This part closes the rear of a gripper's head and carries the rear bearings of both fingers. Measure x from the middle and z from the head's lower edge.

The head's half width is 41 mm at z = 0, 47.5 from z = 3.5 to 26.9, and 23 at z = 41. Its crank chamber is open to the rear. Each half of the chamber's outline runs through (x, z) = (31.8, -6), (42, 10.8), (37.5, 20.9), (26, 26) and (25, 33), and widens to a 7.5 mm radius round (37.5, 14); beside it the head is solid. The head stands on a lower housing, whose top lies at z = 0 under the cover and which closes the chamber below that. Above the chamber a bridge, 52 mm wide with 3.2 mm lower corners, stands through the cover's plane.

Bushes to carry, in line with those in the front wall:
- 12 mm outside, 6 mm long, at x = ±37.5, z = 14
- 7 mm outside, with a 0.5 mm flange on the outer face, at x = ±23.5, z = 19.5

At worst about 1,400 N acts on one finger's 10 mm journals, shared evenly by front and rear bush. Moving links pass 6.6 mm behind the cover's seat. A grease needle must get in at x = 0, z = 10. We need 500 a year.

The cover is a bearing wall first and a lid second. It is 6 mm thick, so the journal bushes sit in it over their whole length. Half of the 1,400 N reaches one bush: 700 N / (10 × 6 mm) = 12 MPa.

That thickness leaves 0.6 mm to the links, enough for the 0.5 mm flanges but not for screw heads. The four M3 screws are therefore countersunk.

Both bush seats of a finger must line up with the front wall, so two 3 mm dowels at x = ±39, z = 26 locate the cover. Their holes are cut in the same set-up as the bush seats, from the inside. The outline follows the head and keeps 0.1 mm from the bridge and the lower edge, so that only the dowels decide its place.

The needle's hole is tapped M3 and countersunk, and a short screw shuts it. I mill the cover from 6061 plate and hard anodise it, with the inner face, bush seats, dowel holes and M3 thread masked: a layer 0.05 mm thick would narrow the holes by about 0.05 mm, and the dowels have only 0.02 mm of slip.

CAD program (CadQuery, mm):

```python
"""Head cover."""

import math
import cadquery as cq

SHAFT_X, SHAFT_Z = 37.5, 14  # drive shaft of the outer link
PIVOT_X, PIVOT_Z = 23.5, 19.5  # pivot of the inner link
LEAD_IN, MOUTH = 0.3, 0.2  # chamfers of bores, and of small holes
SLIP = 0.02
CORNER_R = 3.2  # lower corners of the bridge
CLEAR = {2: 2.2, 3: 3.4, 4: 4.5}
SINK_D = 6.72
DOWEL_D = 3
HEAD_W, HEAD_H, HEAD_TOP_W, HEAD_FOOT_W = 95, 41, 46, 82
HEAD_CHIN, SHOULDER_ANGLE = 3.5, 30
SHOULDER_Z = HEAD_H - (HEAD_W - HEAD_TOP_W) / 2 * math.tan(math.radians(SHOULDER_ANGLE))
HEAD_WALL = 6  # front wall and rear cover
ROOF_Z = 33
BRIDGE_W, COVER_GAP = 52, 0.1  # the bridge over the chamber keeps the head's whole depth
GREASE_Z = 10  # with the jaws open, a needle reaches screw, rods and slide blocks through the rear cover
COVER_SCREWS = [(30.5, 29.5), (41.5, 4.8)]
COVER_DOWEL = (39, 26)
BUSH_OD = 7
JOURNAL_BUSH_OD = 12


def both(points):
    """The points and their mirror images across x = 0."""
    return [(side * x, z) for x, z in points for side in (1, -1)]


def symmetric(half):
    """A whole outline from its right half, which runs upward."""
    return [*half, *((-x, z) for x, z in reversed(half))]


def front(y):
    """A workplane at y that looks to the front, with x to the right and z up."""
    return cq.Workplane("XZ", origin=(0, y, 0))


def rear(y):
    return cq.Workplane(cq.Plane(origin=(0, y, 0), xDir=(-1, 0, 0), normal=(0, 1, 0)))


head = (
    rear(0)
    .polyline(symmetric([(HEAD_FOOT_W / 2, 0), (HEAD_W / 2, HEAD_CHIN), (HEAD_W / 2, SHOULDER_Z), (HEAD_TOP_W / 2, HEAD_H)]))
    .close()
    .extrude(HEAD_WALL)
)
foot_gap = cq.Workplane().box(HEAD_W, 3 * HEAD_WALL, 2 * COVER_GAP)
bridge = (
    cq.Workplane(origin=(0, 0, HEAD_H))
    .box(BRIDGE_W + 2 * COVER_GAP, 3 * HEAD_WALL, 2 * (HEAD_H - ROOF_Z + COVER_GAP))
    .edges("|Y")
    .fillet(CORNER_R + COVER_GAP)
)

cover = (
    head.cut(foot_gap)
    .cut(bridge)
    .copyWorkplane(rear(HEAD_WALL))
    .pushPoints(both([(SHAFT_X, SHAFT_Z)]))
    .cskHole(JOURNAL_BUSH_OD, JOURNAL_BUSH_OD + 2 * LEAD_IN, 90)
    .pushPoints(both([(PIVOT_X, PIVOT_Z)]))
    .cskHole(BUSH_OD, BUSH_OD + 2 * LEAD_IN, 90)
    .pushPoints(both(COVER_SCREWS))
    .cskHole(CLEAR[3], SINK_D, 90)
    .pushPoints([(0, GREASE_Z)])
    .cskHole(3, SINK_D, 90)
    .copyWorkplane(front(0))
    .pushPoints(both([COVER_DOWEL]))
    .cskHole(DOWEL_D + SLIP, DOWEL_D + SLIP + 2 * MOUTH, 90)
)

result = cover
```
